The spray tank needs a screw cap that a gloved hand can open and close many times a day; 2,000 a year.

Measure from the neck's mouth. The neck is 100 mm across its thread, a two-start ridge 1.5 mm high with 10 mm lead, whose lower ends lie 14.3 mm down. The mouth's rim is 92 to 97 mm in diameter. A flat rubber gasket, 84 x 97 mm and 3 mm thick, stays in the cap and is squeezed by 0.6 mm. A tether ring fills the neck from 19.3 mm down, so end above it. The bead that holds it widens the neck from 97 mm at 16.3 mm down to 101.5 mm at 18.5 mm down; clear that too. An umbrella valve lets air in through a bore in its stem as the tank empties; it needs a 6 mm hole in the middle.

Allow 2 N m of hand torque. The neck leans by 17 degrees, liquid slops against the cap in flight, and it meets pesticides and sun.

Pesticides and a moulded thread suggest polypropylene, injection moulded. Sun makes the plain kind brittle, so it must be a black, UV-stabilised grade. A full thread inside would need an unscrewing core. I use four lugs of 36 degrees instead, which run under the neck's ridges. Parts of the mould reach them through four windows in the top, so the tool simply opens and shuts. The gasket seals inside those windows, so they don't leak.

An inner skirt carries the lugs. A separate outer one, about 117 mm across its twelve grip ribs, gives a gloved hand its hold and keeps the walls thin. The cap is 23 mm deep at the skirt; with the squeezed gasket its edge ends 18.1 mm below the mouth, 1.2 mm above the tether ring. The inner skirt ends 0.7 mm higher and clears the neck's bead by 0.6 mm all round.

A short rim inside is 2 % larger than the gasket's bore, so the stretched gasket stays in the cap. A raised boss in the middle takes the valve in a 6 mm hole, and a low hollow ridge runs across the 2.5 mm top.

A solid rubber gasket is too stiff for the hand. Squeezed by 0.6 mm, a fifth of its thickness, it presses with about 0.5 MPa on 640 mm² of rim, or 320 N. With friction of 0.2 at thread and gasket that takes some 7 N m, and only 2 N m are allowed. So I ask the gasket's designer for soft closed-cell EPDM sponge of the same size, 84 x 97 mm and 3 mm thick: at about 0.05 MPa, or 32 N, it needs about 0.7 N m. That is still ten times the pressure under half a metre of liquid, so it seals. The cap is drawn for this gasket.

The model, in FreeCAD:

```python
"""Filler cap. z = 0 is the face that presses the gasket. An inner skirt carries the lugs, an outer one the grip."""

import math
import FreeCAD as App
import Part
from FreeCAD import Vector

DRAFT = 1.0
SHUT_OFF = 3  # degrees, where the two halves of a mould meet in a window
NECK_D = 100
CAP_D = 116
CAP_HEIGHT = 23
CAP_WALL = 2.5
GASKET = 3  # soft closed-cell EPDM sponge; solid rubber is too stiff for the hand
SQUEEZE = 0.6
RIDGE, RIDGE_FOOT, RIDGE_CREST, CAP_PLAY, SKIRT = 1.5, 2.8, 1, 0.25, 19.8  # of the moulded cap threads
CAP_LEAD, CAP_DEPTH = 10, 14.3  # two starts, whose lower ends lie this far under the mouth
NECK_LUGS = (NECK_D, 4, 36)


def slope(degrees):
    return math.tan(math.radians(degrees))


def polar(length, degrees):
    return length * math.cos(math.radians(degrees)), length * math.sin(math.radians(degrees))


def rounded(centres, radius, z):
    """A level outline of equal arcs about two or four centres, anticlockwise, joined by lines."""
    sweep = 360 / len(centres)
    arcs = [[Vector(x, y, z) + Vector(*polar(radius, (i + part) * sweep), 0) for part in (0, 0.5, 1)]
            for i, (x, y) in enumerate(centres)]
    edges = []
    for arc, following in zip(arcs, arcs[1:] + arcs[:1]):
        edges.append(Part.Arc(*arc).toShape())
        edges.append(Part.LineSegment(arc[2], following[0]).toShape())
    return Part.Wire(edges)


def drafted(centres, radius, z0, z1, draft):
    """An upright pad with a rounded outline, that narrows upward by the draft."""
    top = radius - (z1 - z0) * slope(draft)
    return Part.makeLoft([rounded(centres, radius, z0), rounded(centres, top, z1)], True, True)


def block(length, width, z0, z1, radius, draft):
    """An upright box with rounded corners."""
    x, y = length / 2 - radius, width / 2 - radius
    return drafted([(x, y), (-x, y), (-x, -y), (x, -y)], radius, z0, z1, draft)


def turned(profile, start=0, arc=360):
    """A profile of (radius, station) pairs, revolved about the z axis from the start angle."""
    points = [Vector(*polar(radius, start), station) for radius, station in profile]
    face = Part.Face(Part.makePolygon(points + points[:1]))
    return face.revolve(Vector(0, 0, 0), Vector(0, 0, 1), arc)


def ridge_profile(foot, crest):
    """A thread's section, sunk a little into the wall that carries it."""
    sunk, half = foot + math.copysign(0.5, foot - crest), RIDGE_FOOT / 2 + 0.5 * (RIDGE_FOOT - RIDGE_CREST) / 2 / RIDGE
    return [(sunk, -half), (crest, -RIDGE_CREST / 2), (crest, RIDGE_CREST / 2), (sunk, half)]


def lugs_and_windows(d, count, arc):
    """A cap's lugs, drawn up under the thread, and the windows through which the mould forms them from above."""
    bore, lugs, windows = d / 2 + CAP_PLAY, [], []
    profile, lead_angle = ridge_profile(bore, bore - RIDGE + 0.06), math.degrees(math.atan(CAP_LEAD / math.pi / (d - RIDGE)))
    height = SKIRT + CAP_WALL
    for angle in range(180 // count, 360, 360 // count):
        z = SQUEEZE - GASKET - CAP_DEPTH + CAP_LEAD * (angle % 180) / 360 - (RIDGE_FOOT + RIDGE_CREST) / 2 + 0.05
        middle = App.Placement(Vector(0, 0, z), App.Rotation(Vector(0, 0, 1), angle) * App.Rotation(Vector(1, 0, 0), lead_angle)).toMatrix()

        lug = turned([*profile[:2], (bore - RIDGE, 0), *profile[2:]], -90, 180).transformed(middle)
        lug = lug.common(turned([(0, -d), (d, -d), (d, 0), (0, 0)], angle - arc / 2, arc))

        window = turned([(bore - RIDGE, -SKIRT), (bore + 0.1, -SKIRT), (bore + 0.35, CAP_WALL), (bore - RIDGE - height * slope(SHUT_OFF), CAP_WALL)])
        # the sector's tip moves back as it rises, so that both sides lean out by the shut-off angle
        tip = Vector(0, 0, -SKIRT)
        sector = Part.Face(Part.makePolygon([tip, Vector(*polar(d, angle - arc / 2), -SKIRT), Vector(*polar(d, angle + arc / 2), -SKIRT), tip]))
        back = height * slope(SHUT_OFF) / math.sin(math.radians(arc / 2))
        window = window.common(sector.extrude(Vector(*polar(-back, angle), height)))
        window = window.common(Part.makeBox(2 * d, 2 * d, d, Vector(-d, -d, 0)).transformed(middle))

        lugs.append(lug)
        windows.append(window)
    return lugs, windows


NECK_GASKET = (84, 97)
GASKET_STRETCH = 1.022

r, low, bore, spigot = CAP_D / 2, CAP_WALL - CAP_HEIGHT, NECK_D / 2 + CAP_PLAY, NECK_GASKET[0] / 2 * GASKET_STRETCH
cap = turned([(0, 0), (spigot - 2, 0), (spigot - 1.8, -4), (spigot - 0.1, -4), (spigot, 0), (bore - 0.18, 0), (bore, -SKIRT), (bore + 2, -SKIRT), (bore + 2.3, 0),
              (r - 3.2, 0), (r - 2.9, low), (r - 0.8, low), (r - 1.2, CAP_WALL - 2), (r - 3.2, CAP_WALL), (13, CAP_WALL), (11, CAP_WALL + 3), (0, CAP_WALL + 3)])

# grips
reach = (13 - 2.8) / 2
grip = drafted([(r - 1.1, reach), (r - 1.1, -reach)], 2.8 / 2, low, low + CAP_HEIGHT - 3, DRAFT)
cap = cap.fuse([grip.rotated(Vector(0, 0, 0), Vector(0, 0, 1), angle) for angle in range(0, 360, 30)]).removeSplitter()

lugs, windows = lugs_and_windows(*NECK_LUGS)
cap = cap.cut(windows).fuse(lugs).removeSplitter()

cap = cap.fuse(block(2 * spigot - 2, 11, CAP_WALL, CAP_WALL + 2, 3, 15)).removeSplitter()  # a low ridge across the top, hollow underneath
cap = cap.cut(block(2 * spigot - 8, 6, 0, 2, 2, 15))
cap = cap.cut(Part.makeCone(18 / 2, 18 / 2 - 3 * slope(10), 3))
cap = cap.cut(Part.makeCylinder(6 / 2, CAP_WALL + 3))  # vent

result = cap.removeSplitter()
Part.show(result)
```
